Design the left runway beam of a drum-handling gantry; 20 a year, indoors.

Datum: top edge of the outer face, at mid-length. y runs toward the drive end.

- End plates are welded on at y = ±1,853.
- Welded on top, centred 50 in: a rail seat 50 wide, y −1,165 to 1,695, and a bearing seat 60 wide, y 1,698 to 1,882.
- Welded inside: a chain bracket, y −1,794 to −1,644.
- M6 screws hold a cable tray outside, 75 down, at y ±342.5, ±942.5 and ±1,542.5.
- Five switch brackets hang from a level face 250 down, one M6 screw each, 76 in, at y −743, −598, −543, 1,247 and 1,447.
- So does a junction box, on M6 screws 50 in, at y −1,160 and −1,010.
- A bridge plate passes 125 in.

The loaded bridge puts 6 kN on the beam, at worst at mid-span. Sag must stay under 1.5 mm.

The beam has to be stiff in bending, straight, and able to take small screws anywhere along it. A rectangular hollow section does all three with one saw cut at each end, and needs no tooling for 20 a year. I use S235, which welds readily to the end plates and rail seat.

The section is 100 × 250 × 6 mm, 3,706 mm long. The 250 mm height brings the underside to the switches' level. The 100 mm width leaves 25 mm to the bridge's plate. With I about 30 × 10⁶ mm⁴, 6 kN at mid-span gives 6,000 × 3,706³ / (48 × 210,000 × 30 × 10⁶) = 1.0 mm. The stress is about 23 N/mm².

The 6 mm wall also gives an M6 screw six turns of thread. Tray, switches and box therefore screw straight into 13 drilled and tapped holes, with no nuts inside a closed tube. The beam is powder coated once everything is welded on.

The model, in FreeCAD:

```python
"""Left beam. It carries the cable tray outside and the travel switches underneath.

Origin under the middle of the beam, z up, the outer face toward -x; the brief's datum is at x = -50, z = 250.
"""

import math
import FreeCAD as App
import Part
from FreeCAD import Vector

X = Vector(1, 0, 0)
Z = Vector(0, 0, 1)
SIDES = (-1, 1)
CHAIN = {"08B": (12.7, 8.5, 7.75, 11.8, 15), "12B": (19.05, 12.1, 11.7, 16.1, 20), "16B": (25.4, 15.9, 17, 21, 32)}  # ISO 606: pitch, roller, inner width, plate height, width
ATTACHMENT = {"12B": (38.1, 13.5, 2, 6), "16B": (50.8, 15.9, 2.5, 6)}  # ISO 606 K2: holes across, platform height, plate, screw
PLATE = 12
WEB_T = 15


def pitch_radius(chain, teeth):
    return CHAIN[chain][0] / 2 / math.sin(math.pi / teeth)


DRUM_LINE = 1300
HALF = 920
LENGTH = 3970
POST_D = 100
FRAME_TOP = 2030
BEAM_W, BEAM_H, BEAM_WALL = 100, 250, 6
BEAM_X, BEAM_Z = HALF - BEAM_W / 2, FRAME_TOP - BEAM_H
JOINT_PAD_T = 20
BEAM_L = LENGTH - 2 * (POST_D + JOINT_PAD_T + PLATE)
TRAVEL = (-100, 2000)
WEB_X = 780  # inner face
LIFT_TEETH = 16
HORN_FACE = 6
LIFT_STRAND = HORN_FACE + ATTACHMENT["16B"][1]
LIFT_Y = LIFT_STRAND + pitch_radius("16B", LIFT_TEETH)  # from the bridge's middle to the tongue that trips the switches
TONGUE_W = 120
BAND_Z = 1955
PANEL_L = (LENGTH - 2 * POST_D) / 2  # the cable tray comes in two lengths, with the seam in the middle
PANEL_Y = [LENGTH / 2 + s * PANEL_L / 2 for s in SIDES]
TRAY_SCREWS = (-600, 0, 600)
EYE_BACK = 25
EYE_NOSE = 20
FIELD_HOLES = 75
OVERTRAVEL, SLOW_DOWN = 15, 200  # the end switches trip so far before the buffers, the slow-down switches so far before these
SWITCHES_Y = sorted(DRUM_LINE + LIFT_Y + y for y in (0, *[end + s * (TONGUE_W / 2 - OVERTRAVEL - back) for end, s in zip(TRAVEL, SIDES) for back in (0, SLOW_DOWN)]))
SWITCH_X, BEAM_BOX_Y = -(WEB_X + WEB_T + 4 + EYE_BACK + EYE_NOSE), 900


def rounds(d, starts, way, length):
    """A cylinder from each start along way."""
    return [Part.makeCylinder(d / 2, length, Vector(*start), way) for start in starts]


def rounded_bar(w, h, r, length):
    """A bar along y with rounded long edges, centred on the origin."""
    bar = Part.makeBox(w, length, h, Vector(-w / 2, -length / 2, -h / 2))
    return bar.makeFillet(r, [e for e in bar.Edges if e.BoundBox.YLength > length / 2])


def hollow_section(w, h, wall, length):
    """A length of cold-formed tube along y, centred on the origin."""
    outer = rounded_bar(w, h, 2 * wall, length)
    inner = rounded_bar(w - 2 * wall, h - 2 * wall, wall, length)
    return outer.cut(inner)


part = hollow_section(BEAM_W, BEAM_H, BEAM_WALL, BEAM_L).translated(Vector(0, 0, BEAM_H / 2))
holes = rounds(6, [(-BEAM_W / 2, y + k - LENGTH / 2, BAND_Z - BEAM_Z) for y in PANEL_Y for k in TRAY_SCREWS], X, BEAM_WALL)
holes += rounds(6, [(SWITCH_X + BEAM_X, y - LENGTH / 2, 0) for y in SWITCHES_Y], Z, BEAM_WALL)
holes += rounds(6, [(0, BEAM_BOX_Y + s * FIELD_HOLES - LENGTH / 2, 0) for s in SIDES], Z, BEAM_WALL)

result = part.cut(holes)
Part.show(result)
```
